- Front half of the case of a small camera that hangs under a flying toy's nose and can be taken off.
- Datum: centre of the joint with the rear half; z forward, y up, x across.
- Rear half at the joint: half-round about x, radius 7.8 mm to 10.5 mm each side, then 6.3 mm to 14.5 mm, joined with a box 16 mm wide whose flat top at y 8.1 lies on the belly. Its screws (1.7 x 5 mm, heads at z -1.7) pass at x ±11.2 through joint-face recesses of 3.75 mm, 0.6 mm deep. One more screw, up through its tab at z -21.3 into the belly, keeps the camera from sliding back.
- Camera module: lens block 8 x 8 mm with its face at z 8.35, and a 3.9 mm lens 0.9 mm proud of it. Its board reaches back to the rear half's end wall, which keeps the block forward.
- Toy's belly: flat at y 8.1, with a slot 6.25 mm wide from z -2.3 to 1.7. The floor ahead of the slot is 1.6 mm thick and open above.
- A wall hit throws the 7 g camera forward with 2.1 N.
- 50,000 a year.

This half must hold the lens still and carry the front of the camera without a screw. A hook on top goes up through the belly's slot and slides forward, so that it laps 1.7 mm over the floor with 0.1 mm of play. In a wall hit its 1.6 mm stem meets the slot's front edge. 2.1 N at up to 2.7 mm on a 5.8 x 1.6 mm section gives 2.3 MPa, which is little for ABS.

A boxy snout, 15 x 14 mm, reaches forward to the lens. Inside it, a collar 2.5 mm deep with an 8.1 mm square opening seats the lens block, and the lens looks out through a 4 mm hole.

Two bosses take the screws. Each has a 3.6 mm spigot that enters the rear half by 0.6 mm and lines the halves up. Walls are 1.05 mm, or 1.45 mm round the lens, and everything, the hook included, draws along z in a plain two-plate mould.

The part in CadQuery (millimetres):

```python
"""Camera front. It looks along +z, with +y up."""

import math
import cadquery as cq

WALL = 1.05  # of the case
DRAFT = 1
PILOT_D = 1.36
PILOT_DEPTH = 4.6
BOSS_D = 3.6
SPIGOT = 0.6  # a boss enters the rear half so far
CAMERA_TOP = 8.1
CAMERA_R, CAMERA_CAP_R, CAMERA_HALF, CAMERA_CAP_HALF = 7.8, 6.3, 10.5, 14.5
SNOUT_W, SNOUT_H, SNOUT_L, LENS_D, LENS_BLOCK = 15, 14, 9.4, 4, 8
CAMERA_SCREW_X = 11.2
HOOK_W, HOOK_T, HOOK_LAP, HOOK_LEDGE = 6, 1.6, 1.8, 1.6  # carries the camera's front


def slope(angle):
    return math.tan(math.radians(angle))


def pegs(d, height, draft=DRAFT):
    """Round bosses or holes at the screws, from z = 0, upward or downward, that narrow as they go (widen, with a negative draft)."""
    peg = cq.Solid.makeCone(
        d / 2,
        d / 2 - abs(height) * slope(draft),
        abs(height),
        cq.Vector(0, 0, 0),
        cq.Vector(0, 0, 1 if height > 0 else -1),
    )
    return (
        cq.Workplane("XY")
        .rarray(2 * CAMERA_SCREW_X, 1, 2, 1)
        .eachpoint(lambda loc: peg.moved(loc))
    )


def block(length, width, height, radius=0, draft=DRAFT):
    """A rectangular pad or pocket from z = 0, upward or downward, that narrows as it goes (widens, with a negative draft)."""
    less = abs(height) * slope(draft)

    def section(off):
        sketch = cq.Sketch().rect(length - 2 * off, width - 2 * off)
        if radius:
            sketch = sketch.vertices().fillet(radius - off).reset()
        return sketch

    return (
        cq.Workplane("XY")
        .placeSketch(section(0), section(less).moved(cq.Location(cq.Vector(0, 0, height))))
        .loft(ruled=True)
    )


def camera_barrel(wall=0):
    """The front half of the camera's round body, about x."""
    r, cap, half, end = CAMERA_R - wall, CAMERA_CAP_R - wall, CAMERA_HALF - wall, CAMERA_CAP_HALF - wall
    profile = [(end, 0), (end - 0.2, cap - 0.7), (end - 0.9, cap), (half + 0.2, cap), (half, r - 0.8), (half - 1, r)]
    return (
        cq.Workplane("XY")
        .polyline([*profile, *[(-x, y) for x, y in profile[::-1]]])
        .close()
        .revolve(180, (0, 0, 0), (1, 0, 0))
    )


def camera_front_body(wall=0):
    return camera_barrel(wall).union(
        block(SNOUT_W - 2 * wall, SNOUT_H - 2 * wall, SNOUT_L - wall, 1.8 - wall, 2)
    )


room = (
    camera_front_body(WALL)
    .cut(pegs(BOSS_D + 1.4, CAMERA_R, -DRAFT))
    .cut(
        block(LENS_BLOCK + 2 * WALL, LENS_BLOCK + 2 * WALL, SNOUT_L, draft=-DRAFT)
        .translate((0, 0, SNOUT_L - WALL - 2.5))
    )
)

root, lip = CAMERA_R - 0.8, CAMERA_TOP + HOOK_LEDGE + 0.1
front = (
    camera_front_body()
    .union(block(SNOUT_W - 3, SNOUT_H - 3, 0.4, 0.8, 10).translate((0, 0, SNOUT_L)))  # panel round the lens
    .cut(room)
    .cut(
        cq.Workplane("XY").rect(LENS_BLOCK + 0.1, LENS_BLOCK + 0.1).extrude(SNOUT_L - WALL)
    )  # seat of the lens block
    .cut(cq.Workplane("XY").circle(LENS_D / 2).extrude(SNOUT_L + 1))
    .union(
        block(HOOK_W - 0.2, lip + HOOK_T / 2 - root, HOOK_T)
        .translate((0, (root + lip + HOOK_T / 2) / 2, 0))
    )
    .union(
        block(HOOK_W, HOOK_T, HOOK_T + HOOK_LAP).translate((0, lip + HOOK_T / 2, 0))
    )  # hooks over the belly's floor
    .union(pegs(BOSS_D, -SPIGOT))
    .cut(
        cq.Workplane("XY", origin=(0, 0, -SPIGOT))
        .rarray(2 * CAMERA_SCREW_X, 1, 2, 1)
        .circle(PILOT_D / 2)
        .extrude(PILOT_DEPTH)
    )
)

result = front
```
